At each end of a crane runway, a pair of stops catches the trolley, one on each edge of the beam's lower flange. They must be movable along the beam on site, without drilling it.

Take the beam's middle plane and the flange's underside as datum. The flange is 11 mm thick and its edge lies 110 mm out. The rubber buffer, 30 mm across with an M8 stud, must sit 132 mm out and 35 mm up, facing along the beam, to meet the trolley's side plate.

Each stop takes up to 1.5 kN along the beam: the impact, then the stalled drive. The hall is damp. With four to a runway we need 48 a year.

Movable without drilling means a clamp, so the stop is a C over the flange's edge. Its upper jaw rests on 37 mm of the flange's top. An M12 bolt, tapped through the lower jaw 98 mm from the beam's middle, presses from below. Tightened to 20 kN, with friction of 0.15 on two faces, it resists sliding with 6 kN against the 1.5 asked.

Against turning, friction alone falls short. The buffer sits 34 mm further out than the bolt, so 1.5 kN twists the stop with 51 N m. Friction, 3 kN on each face, has a mean lever of about 10 mm at the upper jaw and 3 mm under the bolt: some 39 N m, so a plain C turns about its bolt at about 1.1 kN. The stop therefore has a 20 mm square bar, 40 mm long, welded endwise to the face away from the trolley, level with the flange, its inner side 110 mm from the beam's middle. Pushed against the flange's edge before the bolt is tightened, the bar takes the whole twist with 1 kN at its far end, 50 mm from the bolt. That pushes the stop outward, and together with the trolley's push asks 1.8 kN of the clamp's 6. The stops come in two hands, two of each to a runway; the model shows one, and the other is its mirror image.

The clamp force sizes the steel. The lower jaw is 22 mm high and 20 mm thick; the bolt's 15 mm lever from the throat bends it to 186 MPa. S235 would leave little margin, S355 nearly twofold. The back, 37 mm wide, sees about 175 MPa.

The throat clears the flange's edge by 3 mm, and the lower jaw its underside by 10 mm, so the stop slips on from the side. The profile is laser-cut from 20 mm plate; drilling and tapping for bolt and buffer follow. Then the bar is welded on, along all sides but the inner one, where a bead would keep it off the flange's edge. Zinc keeps the threads free in damp air.

CAD program (build123d, mm):

```python
"""End stop. A C-clamp over the edge of the lower flange.
Drawn lying flat: X runs out from the beam's middle plane, Y up from the flange's underside, Z along the beam."""

import math
from collections import namedtuple
from build123d import *

FRONT = (0, -1, 0)
UP = (0, 0, 1)
CUT = Mode.SUBTRACT
Turned = namedtuple("Turned", "steps bore start chamfer", defaults=(0, 0, 0.5))


def length_of(shape):
    return sum(length for _, length in shape.steps)


BEAM_W = 220
FLANGE_T = 11
STOP_T, STOP_Y, STOP_Z, STOP_JAW, STOP_BOLT_Y = 20, (70, 150), (-32, 62), -10, 98
BUFFER_AT = (132, 35)
STOP_BAR = (20, 20, 40)  # it bears on the flange's edge, and keeps the stop from turning about its bolt


def corners(steps, start, chamfer, side):
    """The (radius, z) corners of a run of steps, the outer ones chamfered; side is 1 outside and -1 in a bore."""
    points, z = [], start
    for k, (d, length) in enumerate(steps):
        for way, mate, end in ((1, k - 1, z), (-1, k + 1, z + length)):
            drop = side * (d - steps[mate][0]) / 2 if 0 <= mate < len(steps) else math.inf
            broken = d and chamfer and drop >= 1.5 * chamfer and length > 2 * chamfer
            points += [(d / 2 - side * chamfer, end), (d / 2, end + way * chamfer)][::way] if broken else [(d / 2, end)]
        z += length
    return points


def bore_of(shape):
    return shape.bore if isinstance(shape.bore, list) else [(shape.bore, length_of(shape))]


def half_section(shape):
    outside, inside = corners(shape.steps, shape.start, shape.chamfer, 1), corners(bore_of(shape), shape.start, shape.chamfer, -1)
    with BuildSketch(Plane.XZ) as sketch:
        Polygon(*outside, *inside[::-1], align=None)
    return sketch.sketch


def drilled(outline, holes=()):
    """An outline less holes, given as (diameter, places)."""
    with BuildSketch() as sketch:
        add(outline)
        for diameter, places in holes:
            with Locations(*places):
                Circle(diameter / 2, mode=CUT)
    return sketch.sketch


def rounded(points, radius):
    with BuildSketch() as sketch:
        Polygon(*points, align=None)
        fillet(sketch.vertices(), radius)
    return sketch.sketch


def bored(d, depth):
    return solid_of(Turned([(d, depth)], start=-depth, chamfer=0))


def solid_of(shape):
    with BuildPart() as piece:
        revolve(half_section(shape), Axis.Z)
    return piece.part


def at(point, z=UP, x=None):
    return Location(Plane(origin=point, x_dir=x, z_dir=z))


STOP_BOLT_HOLE = at((STOP_BOLT_Y, STOP_Z[0], STOP_T / 2), FRONT)

(inner, outer), (low, high) = STOP_Y, STOP_Z
throat = BEAM_W / 2 + 3
outline = [(inner, low), (outer, low), (outer, high), (inner + 25, high), (inner, high - 25), (inner, FLANGE_T), (throat, FLANGE_T), (throat, STOP_JAW), (inner, STOP_JAW)]
with BuildPart() as piece:
    extrude(drilled(rounded(outline, 3), [(8, [BUFFER_AT])]), STOP_T, dir=UP)
    # This hand has its buffer on the face at Z = 0; the other hand is its mirror image
    with Locations((BEAM_W / 2, FLANGE_T / 2, STOP_T)):
        Box(*STOP_BAR, align=(Align.MIN, Align.CENTER, Align.MIN))
    with Locations(STOP_BOLT_HOLE):
        add(bored(12, STOP_JAW - low), mode=CUT)

result = piece.part
```
